A solar panel of 40 x 25 mm and 4.1 g has to stay on the plastic head of a toy. Two of these pieces fix it, one along each side.

- The panel's back must sit 1.0 mm above the seat's floor, because a ridge there has to nip the panel's wires.
- Solder pads stand 0.8 mm off the panel's back.
- The floor has openings in the middle. What is left on each side is a flat band from 7.3 to 12.6 mm off the centreline, 28 mm long under the panel.
- The panel is pressed on by hand and stays on for good, in sunlight.
- Needed: 400,000 a year.

The height is given, and both faces have to stick, so double-sided adhesive foam 1 mm thick does the whole job. It clears the 0.8 mm solder pads and gives a little where floor and panel are not quite flat. Its adhesive must be acrylic, as a rubber-based one softens and ages under a panel that the sun heats. Liquid glue would need a jig to hold the height, and could run into the openings.

A strip of 20 x 5 mm fits the 5.3 mm band with a little room for a hand-laid edge. The pair gives 200 mm² of adhesive for a panel that weighs only 0.04 N. The plan is a plain rectangle, cut on a steel-rule die. Its corners have a 0.5 mm radius, as a square corner is the first to lift.

CAD program (FreeCAD, mm):

```python
"""Foam strip. The origin is the middle of its underside, which lies on the seat's floor, 10 mm off the centreline."""

import FreeCAD as App
import Part
from FreeCAD import Vector

FOAM = (20, 5, 1)
FOAM_CORNER = 0.5

foam = Part.makeBox(*FOAM, Vector(-FOAM[0] / 2, -FOAM[1] / 2, 0))
upright = [e for e in foam.Edges if abs(e.BoundBox.ZLength - FOAM[2]) < 0.01]
foam = foam.makeFillet(FOAM_CORNER, upright)

result = foam
Part.show(result)
```
